- Rope pulley of a robot's knee; the same piece is wanted at both ends of the ropes.
- Datum: the mounting face and the axis.
- Three 2.5 mm steel ropes side by side, 3 mm apart, the middle one 5 mm from the face, on a 66 mm centreline circle.
- The ropes share a swaged anchor 10 mm wide: a sleeve 12 mm across from 28.5 to 36 mm radius, and a tang 8 mm across and 4 mm thick that runs in to 21.5 mm, flush with the outer face, with an M3 screw at 25.5 mm. Seen along the axis, the corners of both are rounded to 2.1 mm.
- Sits on a 25 mm spigot. On a 37 mm circle the mounting face has four M4 threads, 30 degrees either side of the anchor's line, and two 5 mm dowels square to it, 6 mm proud.
- A fixed wall stands 10.5 mm from the mounting face.
- Peak: 95 N m, 2.9 kN of pull.
- Needed: 120 a year.

Steel rope would wear soft aluminium, so I turn the pulley from 7075 and have it hard anodised. It is 10 mm thick, which leaves 0.5 mm to the wall; all screws are therefore countersunk.

Three grooves, 2.7 mm wide, seat the 2.5 mm ropes. Only 0.3 mm of land stays between them, and I cut those lands down to 65 mm. The outer rims stand at 67.5 mm.

The anchor lies in a notch through the rim, and the notch's walls take its pull. They stand 6 mm off the anchor's line, where 2.7 mm of wall is left below the grooves, and the 2.1 mm corner radius leaves only 0.6 mm of that flat. With the lands and rims, about 11 mm2 of flat wall bears 2.9 kN, or 264 MPa, even if the tang takes nothing. 7075-T6 yields near 500 MPa, so the walls hold. The M3 screw only keeps the anchor in place.

The two dowels carry the torque: 95 / (2 x 0.0185) = 2.6 kN each, 86 MPa on 5 x 6 mm. One stands in a reamed hole and the other in a radial slot, so that the spacing of the holes can't fight the spigot. Five 10 mm holes go through the disc between the screws.

CAD program (FreeCAD, mm):

```python
"""Pulley."""

import math
import FreeCAD as App
import Part
from FreeCAD import Vector

SLIP = 0.05
SNUG = 0.01
EDGE = 0.3
CLEAR = {2.5: 2.9, 3: 3.4, 4: 4.5, 5: 5.5}  # ISO 273 medium
SUNK_HEAD = 2.24  # ISO 10642, times the thread
BALL_BEARINGS = {"6800": (10, 19, 5, 12.9), "6801": (12, 21, 5, 14.9), "6802": (15, 24, 5, 17.9), "6804": (20, 32, 7, 23.8),  # bore, outside, width, inner ring
                 "6904": (20, 37, 9, 25.5), "6905": (25, 42, 9, 30.5)}
DOWELS = {"Dowel": (5, 12), "Stop dowel": (6, 12), "Long dowel": (3, 20), "Key dowel": (4, 12), "Ring dowel": (4, 8)}  # ISO 2338 m6; each is set with retaining compound in the piece that it is pressed into
DOWEL_FLOAT = 0.5  # a slot lets a dowel stand so far off its place each way, and holds it across
PULLEY_D, PULLEY, ROPE, ROPE_PITCH, GROOVE, PULLEY_CIRCLE, DOWEL = 66, 10, 2.5, 3, 2.7, 37, DOWELS["Dowel"][0]  # three steel ropes side by side, on 26 times their diameter
FERRULE, FERRULE_IN, FERRULE_OUT, TANG, TANG_WIDTH, TANG_END, TANG_SCREW = 12, 28.5, 36, 4, 8, 21.5, 25.5
PULLEY_LANDS = PULLEY_D - 1
KNEE_BEARING = "6905"

UP = Vector(0, 0, 1)


def polar(r, angle):
    return r * math.cos(math.radians(angle)), r * math.sin(math.radians(angle))


def circle_of(count, d, start=0):
    return [polar(d / 2, start + k * 360 / count) for k in range(count)]


def block(x0, x1, y0, y1, z0, z1, r):
    """A box with its upright edges rounded."""
    box = Part.makeBox(x1 - x0, y1 - y0, z1 - z0, Vector(x0, y0, z0))
    return box.makeFillet(r, [e for e in box.Edges if e.BoundBox.ZLength > (z1 - z0) / 2])


def turned(edges):
    return Part.Face(Part.Wire(edges)).revolve(Vector(0, 0, 0), UP, 360)


def ring(bore, d, z0, z1):
    """A turned ring with its edges chamfered."""
    r0, r1 = bore / 2, d / 2
    points = [(r0 + EDGE, z0), (r1 - EDGE, z0), (r1, z0 + EDGE), (r1, z1 - EDGE),
              (r1 - EDGE, z1), (r0 + EDGE, z1), (r0, z1 - EDGE), (r0, z0 + EDGE)]
    points = [Vector(x, 0, z) for x, z in points]
    return turned(Part.makePolygon(points + points[:1]).Edges)


def rope_groove(z):
    middle, r = (PULLEY_D + ROPE + GROOVE) / 2, GROOVE / 2
    low, high = Vector(middle - ROPE, 0, z - r), Vector(middle - ROPE, 0, z + r)
    out_low, out_high = Vector(middle + ROPE, 0, z - r), Vector(middle + ROPE, 0, z + r)
    return turned([Part.Arc(high, Vector(middle - ROPE - r, 0, z), low).toShape(),
                   Part.makeLine(low, out_low),
                   Part.makeLine(out_low, out_high),
                   Part.makeLine(out_high, high)])


def dowel_slot(d, centre, height):
    """It runs along x."""
    x, y = centre
    r, x0, x1 = d / 2, x - DOWEL_FLOAT, x + DOWEL_FLOAT
    a, b, c, e = Vector(x0, y - r, 0), Vector(x1, y - r, 0), Vector(x1, y + r, 0), Vector(x0, y + r, 0)
    wire = Part.Wire([Part.makeLine(a, b),
                      Part.Arc(b, Vector(x1 + r, y, 0), c).toShape(),
                      Part.makeLine(c, e),
                      Part.Arc(e, Vector(x0 - r, y, 0), a).toShape()])
    return Part.Face(wire).extrude(UP * height)


def drill(points, d):
    return [Part.makeCylinder(d / 2, PULLEY, Vector(x, y, 0)) for x, y in points]


def countersink(points, m):
    sink = (SUNK_HEAD * m - CLEAR[m]) / 2
    shank = Part.makeCylinder(CLEAR[m] / 2, PULLEY - sink)
    head = Part.makeCone(CLEAR[m] / 2, SUNK_HEAD * m / 2, sink, Vector(0, 0, PULLEY - sink))
    cutter = shank.fuse(head)
    return [cutter.translated(Vector(x, y, 0)) for x, y in points]


def pulley_screws(turn=0):
    return [polar(PULLEY_CIRCLE / 2, turn + a) for a in (30, 150, 210, 330)]


def pulley_dowels(turn=0):
    return circle_of(2, PULLEY_CIRCLE, turn + 90)


def rope_levels(middle=PULLEY / 2):
    return middle - ROPE_PITCH, middle, middle + ROPE_PITCH


def ferrule_pockets(play=0):
    """Its sleeve, and the tang that is screwed down."""
    return [block(FERRULE_IN - play, FERRULE_OUT + 100 * play, -FERRULE / 2 - play, FERRULE / 2 + play, 0, PULLEY, 2.1),
            block(TANG_END - play, FERRULE_IN + 3, -TANG_WIDTH / 2 - play, TANG_WIDTH / 2 + play, PULLEY - TANG, PULLEY, 2.1)]


def make_pulley():
    """The same at hip and knee: three hard-anodised rope grooves, and a notch whose walls take the ferrule's pull"""
    pulley = ring(BALL_BEARINGS[KNEE_BEARING][0] + SNUG, PULLEY_D + ROPE - 1, 0, PULLEY)
    cutters = [rope_groove(z) for z in rope_levels()]
    low, high = rope_levels()[::2]
    cutters.append(Part.makeCylinder(PULLEY_D, high - low, Vector(0, 0, low)).cut(
        Part.makeCylinder(PULLEY_LANDS / 2, high - low, Vector(0, 0, low))))
    cutters += drill(circle_of(6, 49)[1:], 10)
    cutters += ferrule_pockets(SLIP)
    cutters += drill([(TANG_SCREW, 0)], 3)
    cutters += countersink(pulley_screws(), 4)
    cutters += drill(pulley_dowels()[:1], DOWEL)
    slot = dowel_slot(DOWEL, (PULLEY_CIRCLE / 2, 0), PULLEY)
    cutters.append(slot.rotated(Vector(0, 0, 0), UP, -90))  # radial: both dowels carry the torque, and only one locates
    for cutter in cutters:
        pulley = pulley.cut(cutter)
    return pulley.removeSplitter()


result = make_pulley()
Part.show(result)
```
